- Front side of a lift-off weigh conveyor; its mass loads the cell.
- Datum: x 0 mid-conveyor, infeed positive; y 0 belt centreline; z 0 drum axes.
- Drive drum: sealed bearing 32 x 9 at x -310, from y -234.
- Idle drum's block: tongue 35.9 high, from x 216 toward the infeed, shoulder at x 268. It shifts ±5; M5 threads underneath at x 228 and 250; its jack screw reaches x 188.
- Cross bars end at y -234: M6 at x 0 and ±170, z 0 and 20. Slide bed: M5 at x ±85, z 15.
- Cradle: top at z -30, outer face y -250; 6 mm pins at x ±130, y -245, 10 proud.
- Latch catch on y -250: M4 at x ±6, z -13.
- Overload stop: x -292.5, y -245, z -31.3, up to 1000 N.
- The belt, 66 high inside, must slide off sideways over this part.
- Damp wiping; 200 a year.

The belt has to come off over this plate, so the plate must fit inside the belt's loop. At 60 high it leaves 3 mm above and below, and its outfeed end is rounded to 30 about the drum axis for the same gap. The underside stays flat over the overload stop.

It is milled from 6061-T6 flat bar, which is light on the cell, and anodised against damp.

- **16 thick.** This brings the outer face flush with the cradle for the latch, and leaves 5 mm of metal outside the bearing's blind seat.
- **Seat 9.2 deep** for a 9 mm bearing: length errors then don't load the balls.
- **Fork 36 high, open to the infeed.** It guides the tongue with 0.1 mm of play, and its floor at x 188 takes the jack screw. Slots through the lower prong let the clamp screws travel ±5.
- **Pin holes 6.5.** The play lets the conveyor drop on, and tilt off, by hand.

CAD program (CadQuery, mm):

```python
"""Front conveyor side."""

import cadquery as cq

BOTH = (-1, 1)
PITCH = {3: 0.5, 4: 0.7, 5: 0.8, 6: 1, 8: 1.25, 16: 2}
CLEAR = {3: 3.4, 4: 4.5, 5: 5.5, 6: 6.6, 8: 9, 16: 17}
COUNTERBORE = {5: (10, 5.5), 6: (11, 6.5)}  # across, deep
BEARING = {6001: (12, 28, 8, 17.1), 6002: (15, 32, 9, 20.4)}  # bore, outside, width, over the inner ring
HOUSING_PLAY = 0.012
PIN_PLAY = 0.5
DRUM_FLOAT = 0.2
LEAD = 0.5  # lead-in chamfer of seats and shaft ends
DRUM_X = 310
SIDE_H = 60
SIDE_T = 16
SIDE_END = 263
FORK_X = 188
FORK_H = 36
FORK_R = 7
TONGUE_R = 3.5
CLAMP_XS, TAKE_UP_TRAVEL = (228, 250), 10
BEARING_RELIEF, RELIEF_DEPTH = 26, 11
BAR_XS = (-170, 0, 170)
BAR_SCREW_ZS = (0, 20)
BED_TAB_X = 85
BED_SCREW_Z = 15
CHEEK_T = 10
PIN_X, PIN_D, PIN_L = 130, 6, 20
KEEPER_RISE = 17
KEEPER_SCREW_X = 6


def tap(workplane, d, depth):
    """Blind threads; the core hole goes three pitches further."""
    return workplane.cboreHole(round(d - PITCH[d], 1), d, depth, depth + 3 * PITCH[d])


def counterbore(workplane, d):
    return workplane.cboreHole(CLEAR[d], *COUNTERBORE[d], depth=SIDE_T)


def seat(workplane, d, depth):
    """Fitting bores with a lead-in."""
    return workplane.cskHole(d, d + 2 * LEAD, 90, depth)


def bearing_seat(side, place):
    """Housing seat 6002, blind, with a relief for the inner ring."""
    return (
        side.copyWorkplane(cq.Workplane("ZX", origin=place))
        .cboreHole(
            BEARING_RELIEF,
            BEARING[6002][1] + HOUSING_PLAY,
            BEARING[6002][2] + DRUM_FLOAT,
            RELIEF_DEPTH,
        )
        .edges(cq.selectors.NearestToPointSelector(place))
        .chamfer(LEAD)
    )


def make_front_conveyor_side():
    """Inner face on y = 0, the drums' axes at z = 0."""
    top, fork = SIDE_H / 2, FORK_H / 2
    side = (
        cq.Workplane("XZ")
        .moveTo(-DRUM_X, -top)
        .lineTo(SIDE_END, -top)
        .lineTo(SIDE_END, -fork - TONGUE_R)
        .lineTo(SIDE_END - TONGUE_R, -fork)
        # fork for the take-up block
        .lineTo(FORK_X + FORK_R, -fork)
        .tangentArcPoint((FORK_X, -fork + FORK_R), relative=False)
        .lineTo(FORK_X, fork - FORK_R)
        .tangentArcPoint((FORK_X + FORK_R, fork), relative=False)
        .lineTo(SIDE_END - TONGUE_R, fork)
        .lineTo(SIDE_END, fork + TONGUE_R)
        .lineTo(SIDE_END, top)
        .lineTo(-DRUM_X, top)
        .threePointArc((-DRUM_X - top, 0), (-DRUM_X, -top))
        .close()
        .extrude(SIDE_T)
    )
    side = bearing_seat(side, (-DRUM_X, 0, 0))

    front = cq.Workplane("XZ", origin=(0, -SIDE_T, 0))
    bar_screws = [(x, z) for x in BAR_XS for z in BAR_SCREW_ZS]
    side = counterbore(side.copyWorkplane(front).pushPoints(bar_screws), 6)
    bed_screws = [(s * BED_TAB_X, BED_SCREW_Z) for s in BOTH]
    side = counterbore(side.copyWorkplane(front).pushPoints(bed_screws), 5)
    keeper_screws = [(s * KEEPER_SCREW_X, KEEPER_RISE - SIDE_H / 2) for s in BOTH]
    side = tap(side.copyWorkplane(front).pushPoints(keeper_screws), 4, 10)

    under = cq.Workplane(
        cq.Plane(origin=(0, CHEEK_T / 2 - SIDE_T, -SIDE_H / 2), xDir=(1, 0, 0), normal=(0, 0, -1))
    )
    pins = [(s * PIN_X, 0) for s in BOTH]
    side = seat(side.copyWorkplane(under).pushPoints(pins), PIN_D + PIN_PLAY, PIN_L / 2 + 2)

    clamp_slots = (
        cq.Workplane("XY", origin=(0, -SIDE_T / 2, -SIDE_H / 2))
        .pushPoints([(x, 0) for x in CLAMP_XS])
        .slot2D(TAKE_UP_TRAVEL + CLEAR[5], CLEAR[5])
        .extrude(SIDE_H / 2)
    )
    return side.cut(clamp_slots)


result = make_front_conveyor_side()
```
